- Locks a wafer box's door: slides outward from a cam and bites behind a keeper in the frame.
- Datum: cam axis, distance r along the slide; depth z from the door's face.
- Cam track: 6.25 wide, floor z 5.7, walls up to z 9.8; it holds the arm's drive at r 30.5 locked and 23.1 open.
- Bearing boss round the axis: radius 12.3.
- Guides 24.4 apart, r 55 to 135; skids behind at z 13.04, r 20 to 150.1.
- Keeper: r 151 to 156.8, rear face z 9.96; the pocket behind it ends at r 157.1.
- Open, the arm must lie inside r 150.3.
- The door may stand 1.5 mm proud when the arm starts, and must be drawn home against 40 N.
- Runs dry, -20 to 60 °C, on a cam of acetal with PTFE and a housing and keeper of polycarbonate. 240,000 a year.

With a stroke of 7.4 mm and the door's edge at 150.3, the tip can reach 156.8 locked and still draw back to 149.4. That gives a bite of 5.8 mm.

The bite is split. The outer 3.4 mm is a ramp that rises 1.6 mm and pulls in a door standing proud. The inner 2.4 mm is flat, so the locked load does not push the arm back. On the flat, 40 N over 24 x 2.4 mm is 0.7 MPa.

The arm is a plain strip, 24 mm wide and 3 mm thick, narrowing at the cam end. The skids support it almost up to the keeper, so it hardly bends and needs no ribs. A 6 mm pin, 4 mm long, runs in the cam's track; a 3 mm hole from behind cores it against sink.

Acetal slides without grease. The shape has no undercut, so a simple two-plate tool with several cavities makes it.

CAD program (CadQuery, mm):

```python
"""Latch arm."""

from math import radians, tan
import cadquery as cq

PLAY = 0.2
FINE_DRAFT = 0.6
DOOR_H = 307
KEEPER = DOOR_H / 2 - 2.5
COVER_T = 3
CAM_T = 2.5
THROW = 24
ECCENTRIC = 6.5
PIN_D = 6
LATCH_W = 24
LATCH_T = 3
LATCH_Z = 10
BITE = 5.8
RAMP = 3.4
PULL_IN = 1.6
CAM_Z = COVER_T + PLAY
LOCKED = THROW + ECCENTRIC  # the pin's distance from the cam axis when locked


def slope(angle):
    return tan(radians(angle))


def peg(d, start, end, taper=FINE_DRAFT):
    """A round pin or hole along z, narrowing toward end."""
    high = abs(end - start)
    return cq.Solid.makeCone(
        d / 2, d / 2 - high * slope(taper), high, cq.Vector(0, 0, start), cq.Vector(0, 0, end - start)
    )


def make_latch():
    """A latch arm, its pin at the origin."""
    tip, half, back = KEEPER + BITE - LOCKED, LATCH_W / 2, LATCH_Z + LATCH_T
    arm = (
        cq.Workplane("XY", origin=(0, 0, LATCH_Z))
        .polyline([(5, -5), (half, 16), (half, tip), (-half, tip), (-half, 16), (-5, -5)])
        .close()
        .extrude(LATCH_T)
    )
    for y, radius in [(-5, 3), (16, 5), (tip, 2)]:
        corners = cq.selectors.BoxSelector((-half - 1, y - 1, LATCH_Z + 1), (half + 1, y + 1, back - 1))
        arm = arm.edges(corners).fillet(radius)
    ramp = (
        cq.Workplane("YZ")
        .polyline([(tip - RAMP, LATCH_Z), (tip, LATCH_Z), (tip, LATCH_Z + PULL_IN)])
        .close()
        .extrude(half, both=True)
    )
    return (
        arm.cut(ramp)  # the ramp draws the door in
        .union(cq.Workplane(obj=peg(PIN_D, LATCH_Z, CAM_Z + CAM_T + 0.3)))
        .cut(cq.Workplane(obj=peg(PIN_D / 2, back, LATCH_Z - 1.5)))
    )


result = make_latch()
```
